In a model excavator, the stick's two side plates need a spacer, and the bucket needs a roof that ties it to the stick. One piece is wanted for both jobs.

Distances run forward from the boom-to-stick rod, along the piece's middle plane.
- Stick sides: 24.7 mm apart and 2.5 mm thick, with slots 10.8 x 2.5 mm at 25.5 and 64 mm. From 80 mm forward they have an open notch 2.5 mm high.
- Bucket sides: 43 mm apart and 2.5 mm thick, with slots 5.3 x 2.5 mm at 86.5 mm.
- The bucket's first panel meets the underside at 97.4 mm. The seam should be too fine for sand.
- The boom's ends swing within 9 mm of the rod.
- Digging puts 3 N on the bucket's teeth; other pieces stop it twisting.
- Pressed out of the kit's plywood sheet, where small bridges hold it, and assembled by hand, without glue, 20,000 times a year.

Making spacer and roof one plate removes the joint that would otherwise carry the bucket. It is laser-cut from 2.5 mm plywood to match the slots and the notch.

The narrow part is 24.7 mm wide and begins at 20 mm, level with the first tab's rear end and well clear of the boom. At 80 mm, where the stick sides are notched, it widens to 43 mm and passes through them as the roof. It stops at 97.3 mm, leaving a seam of about 0.1 mm to the panel.

Four tabs 11 mm long grip the stick sides, and two of 5.5 mm grip the bucket sides. Each is 0.2 mm longer than its slot and ends flush outside. Chamfers of 0.4 mm start them. The wide shoulders between the tabs set both spacings.

The part in CadQuery (millimetres):

```python
"""Stick web. Spaces the stick's sides, and widens into the bucket's roof.

The boom-to-stick rod is at x = 0 and forward is -x. The underside lies on z = 0, so the middle plane is at z = PLY / 2.
"""

from math import cos, radians, sin
import cadquery as cq

PLY = 2.5  # basswood craft plywood; the slots are cut to the sheet's true thickness
TAB_LEAD = 0.4  # lead-in on a tab's corners
SIDE_PLAY = 0.1  # between neighbours that are pushed together on a rod
FORK_PLAY = 0.2  # a side, where the boom turns in the tower and in the stick
NIB_R = 0.2  # nibs: the stubs of the bridges to the kit's sheet, at places on the edge that touch no neighbour
WEB_NIBS = [(-20, 0), (-80, 18), (-80, -18)]
WIDE_TAB = 11
SMALL_TAB = 5.5
STICK_SLOTS = (25.5, 64)
WEB_START, WEB_SHOULDER = 20, 80
BUCKET_GAP = 43
BUCKET_AT = 88
PANEL_R = 22
ROOF_TAB_AT = 1.5
PANEL_W, PANEL_ANGLE = 16, 45
SEAM = 0.1  # between roof, panels and lip: all three seams are closed alike, too fine for sand
BARREL_D = 14
CHEEK_GAP = BARREL_D + 0.1
BOOM_GAP = CHEEK_GAP + 2 * (PLY + SIDE_PLAY)
STICK_GAP = BOOM_GAP + 2 * (PLY + FORK_PLAY)


def lap(radius, step):
    """How far a plate at that radius reaches from its own middle line toward a panel that stands the step further round."""
    return ((radius - PLY / 2) * sin(radians(step)) - PANEL_W / 2 - SEAM) / cos(radians(step))


WEB_END = BUCKET_AT + lap(PANEL_R, PANEL_ANGLE)


def tabs(places, width, gap):
    """Bars across the web, whose ends are the tabs that pass through two side plates with that gap."""
    return (
        cq.Workplane("XY")
        .pushPoints([(x, 0) for x in places])
        .rect(width, gap + 2 * PLY)
        .extrude(PLY)
        .edges("|Z")
        .chamfer(TAB_LEAD)
    )


end = cq.Workplane("XY", origin=(-WEB_END, 0, 0))
stick = end.box(WEB_END - WEB_START, STICK_GAP, PLY, centered=(False, True, False))
roof = end.box(WEB_END - WEB_SHOULDER, BUCKET_GAP, PLY, centered=(False, True, False))
nibs = cq.Workplane("XY").pushPoints(WEB_NIBS).circle(NIB_R).extrude(PLY)

web = (
    stick.union(roof)
    .union(tabs([-at for at in STICK_SLOTS], WIDE_TAB, STICK_GAP))
    .union(tabs([ROOF_TAB_AT - BUCKET_AT], SMALL_TAB, BUCKET_GAP))
    .union(nibs)
)

result = web
```
